This is the fixed outer body of a cycloidal reducer in a robot arm's joint. Heights are from the unit's back, on the main axis.

- Arm: seat at height 15, 325 across; 284 H7 bore behind it, with a 2.5 mm lead-in; 16 M12 screws on a 304 circle, the first at −3°. A 3.1 mm O-ring seals this bore. Some arms locate in an equal bore from the front, with their seat at height 45.
- Two bearing outer rings, 250 × 24, whose facing sides lie at heights 31 and 73.
- Between them, 40 loose 9.99 mm pins on a 229 circle, the first at 2.25°. They must turn. Discs orbit inside, out to radius 113.9.
- Lip seal, 273 × 15, seated at height 98. The driven link starts at 125.
- Loads: 7,840 Nm, up to 7.9 kN a pin, 7,050 Nm of tilt.
- Grease inside; lifting and jacking points for a 55 kg unit.
- 1,200 a year.

The case has to hold pins, bearings and seal on one axis and pass 7,840 Nm to the arm. Ductile iron, sand cast, gives the stepped ring with little to cut away. It is stress relieved before machining, so that the bores stay round.

- The pins lie half sunk in 10 mm grooves, open at both ends. The bearing rings stand on the shoulders of this band and close them.
- The grooves are finished last, from the ground bearing seats, so both share an axis.
- The seats are 16 long. Beyond them the bore opens to 268 as grease rooms.
- The flange is 30 thick, with 13 mm holes. Four M12 threads between them serve for jacking and, with flat lugs screwed on, for lifting. Eyebolts must not be used: an M12 eyebolt's 30 mm collar needs 15 mm beside the thread's axis, and the 284 body leaves 10, so it would not seat.
- The O-ring groove, 4 × 2.4, stands 4 mm from the flange, clear of the arm's 2.5 mm lead-in.
- In front, only a 20 mm land holds 284; the rest is relieved to 283.5.

CAD program (build123d, mm):

```python
"""Case."""

import math
from build123d import *

EDGE = 0.5  # broken edges
LEAD = 1  # lead-in chamfers of seats
TURNED_CORNER = 0.8  # the lathe tool's nose, in the steps of the bore
PINS = 40
PIN_CIRCLE = 229
PIN_GROOVE = 10
GROOVE_BREAK_D, GROOVE_BREAK_INSET = 12, 3  # this circle takes 0.2 off both long edges of a groove
MESH_EDGE = 0.3  # lead-in for the pins, at the grooves' rear ends
BAND_LOW, BAND_HIGH = 31, 73  # the pin band, in which the discs run
BAND_WIDTH = BAND_HIGH - BAND_LOW
PIN_PHASE = 360 / PINS / 4
MAIN_OD = 250
MAIN_SEAT = MAIN_OD - 0.02
MAIN_SEAT_LENGTH, MAIN_MOUTH = 16, 268  # the seats open into grease rooms
SEAL_OD = 273
SEAL_FLOOR = 98
CASE_D = 284  # h7, locates in the arm
CASE_LAND, CASE_RELIEVED_D, CASE_ROOT = 20, 283.5, 0.5  # on the output side only the land beside the flange is held to h7
CASE_TOP = 117
CASE_BOTTOM = 2
FLANGE_D = 325
FLANGE_TOP = 45
FLANGE_BOTTOM = FLANGE_TOP - 30
FLANGE_CIRCLE, FLANGE_HOLES, FLANGE_HOLE = 304, 16, 13  # for M12 bolts
FLANGE_START, FLANGE_EDGE = -3, 0.3
JACK_HOLES, JACK_THREAD = 4, 12  # lifting and jacking
JACK_START = FLANGE_START - 1.5 * 360 / FLANGE_HOLES
SEAL_LEAD = (1.2, 2.5)  # across, deep
ORING_WIDTH, ORING_DEPTH = 4, 2.4  # groove for the arm's 3.1 mm O-ring
ORING_LAND = 4  # from groove to flange, longer than the 2.5 x 20 degree lead-in of the arm's bore
ORING_Z = FLANGE_BOTTOM - ORING_LAND - ORING_WIDTH
UP = (Align.CENTER, Align.CENTER, Align.MIN)


def polar(radius, angle):
    return radius * math.cos(math.radians(angle)), radius * math.sin(math.radians(angle))


PIN_ANGLES = [PIN_PHASE + 360 / PINS * k for k in range(PINS)]
PIN_PLACES = [polar(PIN_CIRCLE / 2, angle) for angle in PIN_ANGLES]
FLANGE_PLACES = [polar(FLANGE_CIRCLE / 2, FLANGE_START + 360 / FLANGE_HOLES * k) for k in range(FLANGE_HOLES)]
JACK_PLACES = [polar(FLANGE_CIRCLE / 2, JACK_START + 360 / JACK_HOLES * k) for k in range(JACK_HOLES)]
GROOVE_BREAK_PLACES = [polar(PIN_CIRCLE / 2 - GROOVE_BREAK_INSET, angle) for angle in PIN_ANGLES]


class Radius(float):
    """The size of a rounded corner, where a plain number is a chamfer."""


def section(*corners):
    """Half of a turned shape, from (diameter, height) or (diameter, height, chamfer or Radius) corners."""
    with BuildSketch(Plane.XZ) as half:
        Polygon(*[(d / 2, z) for d, z, *_ in corners], align=None)
        for d, z, *size in corners:
            if size:
                blend = fillet if isinstance(size[0], Radius) else chamfer
                blend(half.vertices().sort_by_distance((d / 2, z))[0], *size)
    return half.sketch


def through_hole(d, length, lead=EDGE):
    """A hole up from z = 0, with both mouths chamfered."""
    with BuildPart() as hole:
        revolve(section((0, 0), (d + 2 * lead, 0), (d, lead), (d, length - lead), (d + 2 * lead, length), (0, length)), Axis.Z)
    return hole.part


front, rear = BAND_HIGH + MAIN_SEAT_LENGTH, BAND_LOW - MAIN_SEAT_LENGTH
land = FLANGE_TOP + CASE_LAND
root, corner = Radius(CASE_ROOT), Radius(TURNED_CORNER)
with BuildPart() as case:
    revolve(section(
        (MAIN_MOUTH, CASE_BOTTOM, EDGE), (CASE_D, CASE_BOTTOM, LEAD),
        (CASE_D, ORING_Z), (CASE_D - 2 * ORING_DEPTH, ORING_Z), (CASE_D - 2 * ORING_DEPTH, ORING_Z + ORING_WIDTH), (CASE_D, ORING_Z + ORING_WIDTH),
        (CASE_D, FLANGE_BOTTOM, root), (FLANGE_D, FLANGE_BOTTOM, EDGE), (FLANGE_D, FLANGE_TOP, EDGE), (CASE_D, FLANGE_TOP, root),
        (CASE_D, land), (CASE_RELIEVED_D, land + LEAD), (CASE_RELIEVED_D, CASE_TOP, EDGE),
        (SEAL_OD + 2 * SEAL_LEAD[0], CASE_TOP), (SEAL_OD, CASE_TOP - SEAL_LEAD[1]), (SEAL_OD, SEAL_FLOOR, corner),
        (MAIN_MOUTH, SEAL_FLOOR), (MAIN_MOUTH, front, corner), (MAIN_SEAT, front, LEAD), (MAIN_SEAT, BAND_HIGH), (PIN_CIRCLE, BAND_HIGH),
        (PIN_CIRCLE, BAND_LOW), (MAIN_SEAT, BAND_LOW), (MAIN_SEAT, rear, LEAD), (MAIN_MOUTH, rear, corner)), Axis.Z)
    with BuildSketch(Plane.XY.offset(BAND_LOW)):  # pin grooves
        with Locations(*PIN_PLACES):
            Circle(PIN_GROOVE / 2)
        with Locations(*GROOVE_BREAK_PLACES):
            Circle(GROOVE_BREAK_D / 2)
    extrude(amount=BAND_WIDTH, mode=Mode.SUBTRACT)
    with Locations(*[(x, y, BAND_LOW) for x, y in PIN_PLACES]):  # their lead-ins
        Cone(PIN_GROOVE / 2 + MESH_EDGE, 0, PIN_GROOVE / 2 + MESH_EDGE, align=UP, mode=Mode.SUBTRACT)
    hole = through_hole(FLANGE_HOLE, FLANGE_TOP - FLANGE_BOTTOM, FLANGE_EDGE)
    with Locations(*[(x, y, FLANGE_BOTTOM) for x, y in FLANGE_PLACES]):
        add(hole, mode=Mode.SUBTRACT)
    with Locations(*[(x, y, FLANGE_TOP) for x, y in JACK_PLACES]):
        CounterSinkHole(JACK_THREAD / 2, JACK_THREAD / 2 + FLANGE_EDGE, FLANGE_TOP - FLANGE_BOTTOM, 90)

result = case.part
```
